Main piece of an air-blown wafer gripper swung by a robot; 1,500 a year. Depths run from the working face.

- **Core:** 13.96 mm spigot, shoulder at 11.5; M8 × 0.75 stem to 18.6; 1 mm O-ring on a 6.8 mm neck at 11.5 to 13; air holes, 2.5 mm, centred at 7.6. Its 35.5 mm lip ends 0.03 deep, sloping 12.2°; leave a 0.05 slit there.
- **Spacers:** 4.4 tall, standing 0.4 proud. Three open rings for 16 mm holes, 70 mm circle, 90/210/330°. Three knobs for 5 mm holes, 52 mm circle, 30/150/270°, pushed out by a 1.5 mm pin.
- **Wrist:** 40 mm face at 30; four M5, 8 deep, 28 mm circle, from 45°.
- **Air:** G1/8, 8 mm thread, on the axis at the wrist face and at 90°, seated 18 from the axis, 19 deep. Either may feed.
- **Loads:** 6 bar; 600 N pulls on the core.
- **Room:** 100 mm circle.

The robot swings this piece, so it is aluminium 6061-T6, turned from bar with disc and hub in one. No joint between the two then crosses the air ways. It is clear anodised.

The slit decides the turning. A flare tangent to the face must lie 0.079 mm deep where the lip ends at 12.2°, and 0.079 / (1 − cos 12.2°) gives a 3.5 mm radius. Flare, 14 mm bore and step are cut in one chucking.

The chamber is 30 mm wide and 9 mm deep, so the core's air holes, which reach 8.85 mm, open fully into it. Below the step an 8.4 mm bore squeezes the O-ring by 20%.

A 5 mm drilling, 11 mm off the axis, joins the side port to the chamber. The port sits on a milled flat.

Spacer pockets are 4 mm deep, which leaves 0.4 mm proud. Those for the open rings are blind, to keep room air out of the suction. The knobs' pockets have 1.7 mm holes for the pin. The disc is 99.5 mm across and 8 mm thick.

The model, in OpenSCAD:

```openscad
// Body.

$fn = 96;
eps = 0.01;

PORT_D = 9.728;
PORT_DRILL = 8.8;
PORT_THREAD = 8;  // full thread and drilled depth of both ports
PORT_DRILLED = 11.2;
DRILL_POINT = 140;
EDGE = 0.3;
DISC_D = 99.5;
DISC_T = 8;
BODY_H = 30;
BEVEL_W = 2.5;
BEVEL_H = 1;
RIM_DEPTH = 7;
BACK_FLAT_D = 68;  // the back curves from here to the rim
HUB_D = 40;
FLAT_Y = 18;
FLAT_H = 21.5;
CHAMBER_D = 30;
CHAMBER_DEPTH = 9;
FLARE_R = 3.5;
SEAT_D = 14;
SEAT_DEPTH = 11.5;
STEM_D = 8;
SIDE_PORT_Z = 11 - BODY_H;
FEED_D = 5;
FEED_Y = 11;
FEED_DEPTH = 17.5;
MOUNT_D = 5;
MOUNT_DRILL = 4.2;
MOUNT_PCD = 28;
MOUNT_THREAD = 8;
MOUNT_DRILLED = 11;
MOUNT_ANGLES = [45, 135, 225, 315];
RING_D = 16;
RING_PCD = 70;
RING_ANGLES = [90, 210, 330];
KNOB_D = 5;
KNOB_PCD = 52;
KNOB_ANGLES = [30, 150, 270];
POCKET_DEPTH = 4;
POCKET_EDGE = 0.15;
VENT_D = 1.7;
RELIEF_W = 1.5;
STEM_RING_SEAT = 8.4;
STEM_RING_LEAD = 0.5;

function on_circle(diameter, angles) =
    [for (a = angles) [diameter / 2 * cos(a), diameter / 2 * sin(a)]];

RING_PLACES = on_circle(RING_PCD, RING_ANGLES);
KNOB_PLACES = on_circle(KNOB_PCD, KNOB_ANGLES);
MOUNT_PLACES = on_circle(MOUNT_PCD, MOUNT_ANGLES);

function point_length(diameter) = diameter / 2 / tan(DRILL_POINT / 2);

// The room of a drilled hole along -z, with its point and, if tapped, its thread and countersink.
module blind_hole(drill, depth, thread = 0, thread_depth = 0, pointed = true) {
    tip = pointed ? point_length(drill) : 0;
    rotate_extrude()
        polygon([[0, eps], [0, -depth - tip], [drill / 2, -depth], [drill / 2, eps]]);
    if (thread > 0) {
        translate([0, 0, -thread_depth])
            cylinder(d = thread, h = thread_depth + eps);
        translate([0, 0, -EDGE])
            cylinder(r1 = thread / 2, r2 = thread / 2 + EDGE + eps, h = EDGE + eps);
    }
}

// The room of a flat-bottomed pocket along -z, with an eased mouth.
module pocket(diameter, depth) {
    translate([0, 0, -depth])
        cylinder(d = diameter, h = depth + eps);
    translate([0, 0, -POCKET_EDGE])
        cylinder(r1 = diameter / 2, r2 = diameter / 2 + POCKET_EDGE + eps, h = POCKET_EDGE + eps);
}

module port() {
    blind_hole(PORT_DRILL, PORT_DRILLED, PORT_D, PORT_THREAD, pointed = false);
}

rim = DISC_D / 2;
hub = HUB_D / 2;
chamber = CHAMBER_D / 2;
seat = SEAT_D / 2;
ring_seat = STEM_RING_SEAT / 2;

// The back's arc leaves the flat tangentially and ends at the rim's chamfer
back_run = rim - EDGE - BACK_FLAT_D / 2;
back_rise = DISC_T - RIM_DEPTH - EDGE;
back_r = (back_run * back_run + back_rise * back_rise) / (2 * back_rise);
back_sweep = 2 * atan(back_rise / back_run);
back_steps = 16;

module section() {
    polygon(concat(
        [[rim - EDGE, -RIM_DEPTH - EDGE], [rim, -RIM_DEPTH], [rim, -BEVEL_H], [rim - BEVEL_W, 0]],
        // the jet clings to this flare
        [for (i = [0:24]) let (a = 90 + i * 90 / 24)
            [chamber + FLARE_R + FLARE_R * cos(a), -FLARE_R + FLARE_R * sin(a)]],
        [[chamber, -CHAMBER_DEPTH], [seat + EDGE, -CHAMBER_DEPTH],
         [seat, -CHAMBER_DEPTH - EDGE], [seat, -SEAT_DEPTH],
         [ring_seat + EDGE, -SEAT_DEPTH], [ring_seat, -SEAT_DEPTH - STEM_RING_LEAD],
         [ring_seat, EDGE - SEAT_DEPTH - RELIEF_W], [ring_seat - EDGE, -SEAT_DEPTH - RELIEF_W],
         [0, -SEAT_DEPTH - RELIEF_W], [0, -BODY_H], [hub - EDGE, -BODY_H], [hub, EDGE - BODY_H],
         [hub, -DISC_T]],
        [for (i = [0:back_steps - 1]) let (a = back_sweep * i / back_steps)
            [BACK_FLAT_D / 2 + back_r * sin(a), -DISC_T + back_r * (1 - cos(a))]]
    ));
}

difference() {
    rotate_extrude($fn = 192)
        section();

    // thread for the core
    translate([0, 0, -BODY_H - eps])
        cylinder(d = STEM_D, h = BODY_H + 2 * eps);

    // Flat, both G1/8 ports, and the side port's feed to the chamber
    translate([-hub, FLAT_Y, -BODY_H - eps])
        cube([HUB_D, hub - FLAT_Y + 1, FLAT_H + eps]);
    translate([0, 0, -BODY_H])
        rotate([180, 0, 0])
            port();
    translate([0, FLAT_Y, SIDE_PORT_Z])
        rotate([-90, 0, 0])
            port();
    translate([0, FEED_Y, 0])
        blind_hole(FEED_D, FEED_DEPTH);

    // M5 threads for the robot's wrist
    for (p = MOUNT_PLACES)
        translate([p[0], p[1], -BODY_H])
            rotate([180, 0, 0])
                blind_hole(MOUNT_DRILL, MOUNT_DRILLED, MOUNT_D, MOUNT_THREAD);

    // Ring pockets are blind, or room air would enter the suction through the open rings
    for (p = RING_PLACES)
        translate(p)
            pocket(RING_D, POCKET_DEPTH);

    // A pin through the vent pushes a worn knob out
    for (p = KNOB_PLACES)
        translate(p) {
            pocket(KNOB_D, POCKET_DEPTH);
            translate([0, 0, -DISC_T - eps])
                cylinder(d = VENT_D, h = DISC_T + 2 * eps);
        }
}
```
